This is the shut-off element of a valve with a 25 mm pipe bore, for water, oil and gas at 63 bar; 10,000 a year. All sizes are from its centre. Two soft seats touch it in bands 12.75 to 15 mm in radius round the pipe's axis, their faces 14.7 mm out on each side. It enters sideways through a 43.5 mm opening and turns in a cavity of that size. A stem from above turns it a quarter turn with a flat tang, 8 mm thick and 22 mm wide, whose foot is 15.5 mm up; the tang lies across the pipe when open and along it when shut. When shut, the ball must be free to move downstream onto its seat. A sprung 2.4 mm contact in the middle of the tang's foot must touch it. Torque can reach 52 Nm, and pressure must not stay trapped in the cavity when open.

I make it 42 mm in diameter, which passes the opening with 0.75 mm a side. It is 316: a cast blank, turned, milled, ground and polished, since the soft seats need a true, smooth sphere. The 25 mm bore goes straight through, and its edges are rounded by 0.5 mm so that they don't cut the seats in passing.

The slot is 8.3 mm wide and open at both ends. The ball can slide onto the tang, and float along it when shut. Its floor is 15.3 mm up, 0.2 mm under the tang, just outside the seat bands, and leaves 2.8 mm of metal over the bore.

A 3 mm hole from slot to bore empties the cavity into the line when open. It stands 4 mm off centre, so the sprung contact still has solid floor.

The tang bears on the short slot flanks. I estimate yield there near 50 Nm, slightly under the 52 asked, so this needs a torque test.

CAD program (CadQuery, mm):

```python
"""Ball."""

import math

import cadquery as cq

DN = 25
BALL_R, BALL_EDGE, SLOT_W, SLOT_Z = 21, 1, 8.3, 15.3  # the slot passes outside the seats' faces
VENT_D, VENT_Y = 3, 4  # relieves the cavity into the open bore

# centre of the edge rounding, tangent to the bore and to the sphere
edge_r = BALL_EDGE / 2
edge_y = DN / 2 + edge_r
edge_x = math.sqrt((BALL_R - edge_r) ** 2 - edge_y**2)
k = BALL_R / (BALL_R - edge_r)

ball = (
    cq.Workplane("XY")
    .moveTo(-edge_x, DN / 2)
    .lineTo(edge_x, DN / 2)
    .tangentArcPoint((k * edge_x, k * edge_y), relative=False)
    .threePointArc((0, BALL_R), (-k * edge_x, k * edge_y))
    .tangentArcPoint((-edge_x, DN / 2), relative=False)
    .close()
    .revolve(360, (0, 0, 0), (1, 0, 0))
)

slot = (
    cq.Workplane("XY", origin=(0, 0, SLOT_Z))
    .box(SLOT_W, 2 * BALL_R, BALL_R, centered=(True, True, False))
)
vent = (
    cq.Workplane("XY", origin=(0, VENT_Y, 0))
    .circle(VENT_D / 2)
    .extrude(SLOT_Z)
)

result = ball.cut(slot).cut(vent)
```
